Sixty 0.5 ml tubes stand in this part of a PCR machine while it is cycled between 3 and 99 °C, as fast and evenly as possible. The tubes measure 7.6 mm at the seat's rim and taper at 17° included; their caps need a pitch of 11 mm or more. From the middle of its underside: three thermoelectric elements, each 80 mm in x and 40 mm in y, lie below at y -44, 0 and 44. Six M3 screws come up at x ±20 on those lines and pull with 1,320 N each, reaching 4.8 mm in. A cover above has a 75 x 112 mm window, and a soft seal presses down round it. The chamber is 87.2 x 131.2 mm. Three film sensors, 3.9 x 2.1 x 0.9 mm, and two thermal fuses, 9 x 2.2 x 1.8 mm, must sit in the underside. 800 are built yearly.

Speed means little metal; evenness means metal that conducts well. 6061-T6 aluminium does both and holds a thread. Everything is milled, because the wells must fit the tubes closely.

A 2.5 mm flange of 86 x 130 mm covers the elements and gives the seal its rim. The 6 x 10 wells are pitched 12.5 and 11 mm. They are joined up to 8.5 mm and stand free above that as collars of 8.5 mm diameter. Between them, 39 holes of 7.5 mm take out more weight; six places stay solid near the screws. The result is about 0.2 kg.

The wells are 13.9 mm deep in a height of 17.5 mm, which leaves 3.6 mm below. Sensor pockets 1.4 mm deep lie right under three wells, and the fuses' slots lie over the gaps between elements.

At 4.8 mm of grip, thread shear is about 1,320 N / (π x 3 x 4.8 x 0.75 mm²) = 39 MPa, which the alloy carries easily. Nickel and gold keep the surface from corroding.

The part in FreeCAD (millimetres):

```python
"""Sample block. Sized from the middle of its underside."""

import math
import FreeCAD as App
import Part
from FreeCAD import Vector

PEDESTAL = (86, 130)
PELTIER_PITCH = 44
BLOCK_FLANGE, BLOCK_H = (*PEDESTAL, 2.5), 17.5
WELLS, WELL_PITCH, WELL_OUTSIDE = (6, 10), (12.5, 11), 8.5
WELL_MOUTH, WELL_CONE, WELL_TIP = 7.6, 17, 2  # for 0.5 ml tubes
WELL_FREE, LIGHTENING = 9, 7.5  # the wells stand free for 9 and are joined below
SENSOR_X, SENSOR_Y, SENSOR_POCKET, SENSOR_SLOT, SENSOR_DEPTH = -6.25, (-38.5, 5.5, 38.5), 5, 2.4, 1.4
BLOCK_FUSE_X, BLOCK_FUSE = -6, (9, 2.2, 1.8)  # one lies over each gap between the elements
CLAMP_X = 20
CLAMP_TAP = (5.6, 6.4)
SIDES = (-1, 1)


def tan(degrees):
    return math.tan(math.radians(degrees))


def polar(r, degrees):
    return r * math.cos(math.radians(degrees)), r * math.sin(math.radians(degrees))


def centred(size, r, start, end):
    """A block centred on the Z axis, from start to end in height, with corner radius r."""
    box = Part.makeBox(size[0], size[1], end - start, Vector(-size[0] / 2, -size[1] / 2, start))
    return box.makeFillet(r, [e for e in box.Edges if e.BoundBox.ZLength > 1])


def bores(places, d, start, end):
    """Cylinders at those places, from start to end in height."""
    return [Part.makeCylinder(d / 2, end - start, Vector(x, y, start)) for x, y in places]


ZONES = (-PELTIER_PITCH, 0, PELTIER_PITCH)
CLAMP_SCREWS = [(s * CLAMP_X, y) for y in ZONES for s in SIDES]
WELL_AT = [((i - (WELLS[0] - 1) / 2) * WELL_PITCH[0], (j - (WELLS[1] - 1) / 2) * WELL_PITCH[1]) for i in range(WELLS[0]) for j in range(WELLS[1])]
BETWEEN_WELLS = [((i - (WELLS[0] - 2) / 2) * WELL_PITCH[0], (j - (WELLS[1] - 2) / 2) * WELL_PITCH[1]) for i in range(WELLS[0] - 1) for j in range(WELLS[1] - 1)]
LIGHTENED = [p for p in BETWEEN_WELLS if min(math.dist(p, screw) for screw in CLAMP_SCREWS) > LIGHTENING / 2 + 3]
FLANGE_R, BODY_R = 4, WELL_OUTSIDE / 2 + 0.3
BLOCK_BODY = [(n - 1) * p + 2 * BODY_R for n, p in zip(WELLS, WELL_PITCH)]
WELL_BALL = (WELL_MOUTH / 2 - WELL_TIP / math.cos(math.radians(WELL_CONE / 2))) / tan(WELL_CONE / 2)  # depth of the tip's centre
FUSE_Y = [s * PELTIER_PITCH / 2 for s in SIDES]
FUSE_SLOT_END = BLOCK_FUSE_X + BLOCK_FUSE[0] / 2 + 4  # the far lead is folded back here


def tapped(places, d, depths):
    """Blind tapped holes, going up from the underside."""
    core = {3: 2.5, 4: 3.3}[d]
    return bores(places, d, 0, depths[0]) + bores(places, core, 0, depths[1])


def fuse_slot(y):
    """A slot with a round end, open at the flange's low x side."""
    x0, x1, r = -BLOCK_FLANGE[0] / 2, FUSE_SLOT_END, SENSOR_SLOT / 2
    a, b, c, d = Vector(x0, y - r, 0), Vector(x1, y - r, 0), Vector(x1, y + r, 0), Vector(x0, y + r, 0)
    wire = Part.Wire([
        Part.LineSegment(a, b).toShape(),
        Part.Arc(b, Vector(x1 + r, y, 0), c).toShape(),
        Part.LineSegment(c, d).toShape(),
        Part.LineSegment(d, a).toShape(),
    ])
    return Part.Face(wire).extrude(Vector(0, 0, SENSOR_DEPTH))


flange, body = BLOCK_FLANGE[2], BLOCK_H - WELL_FREE
touch = polar(WELL_TIP, -WELL_CONE / 2)
middle = polar(WELL_TIP, -(90 + WELL_CONE / 2) / 2)
bottom = Vector(0, 0, -WELL_BALL - WELL_TIP)
mouth = Vector(WELL_MOUTH / 2, 0, 0)
tangent = Vector(touch[0], 0, touch[1] - WELL_BALL)
profile = Part.Wire([
    Part.LineSegment(bottom, Vector(0, 0, 0)).toShape(),
    Part.LineSegment(Vector(0, 0, 0), mouth).toShape(),
    Part.LineSegment(mouth, tangent).toShape(),
    Part.Arc(tangent, Vector(middle[0], 0, middle[1] - WELL_BALL), bottom).toShape(),
])
well = Part.Face(profile).revolve(Vector(0, 0, 0), Vector(0, 0, 1), 360)

block = centred(BLOCK_FLANGE, FLANGE_R, 0, flange)
block = block.fuse(centred(BLOCK_BODY, BODY_R, flange, body))
block = block.fuse(bores(WELL_AT, WELL_OUTSIDE, body, BLOCK_H)).removeSplitter()
block = block.cut(bores(LIGHTENED, LIGHTENING, flange, body))
block = block.cut([well.translated(Vector(x, y, BLOCK_H)) for x, y in WELL_AT])

slots = []
for y in SENSOR_Y:
    pocket = Part.makeCylinder(SENSOR_POCKET / 2, SENSOR_DEPTH, Vector(SENSOR_X, y, 0))
    lead = Part.makeBox(SENSOR_X + BLOCK_FLANGE[0] / 2, SENSOR_SLOT, SENSOR_DEPTH, Vector(-BLOCK_FLANGE[0] / 2, y - SENSOR_SLOT / 2, 0))
    slots.append(pocket.fuse(lead).removeSplitter())
for y in FUSE_Y:
    slots.append(fuse_slot(y))
block = block.cut(slots)
block = block.cut(tapped(CLAMP_SCREWS, 3, CLAMP_TAP))

result = block.removeSplitter()
Part.show(result)
```
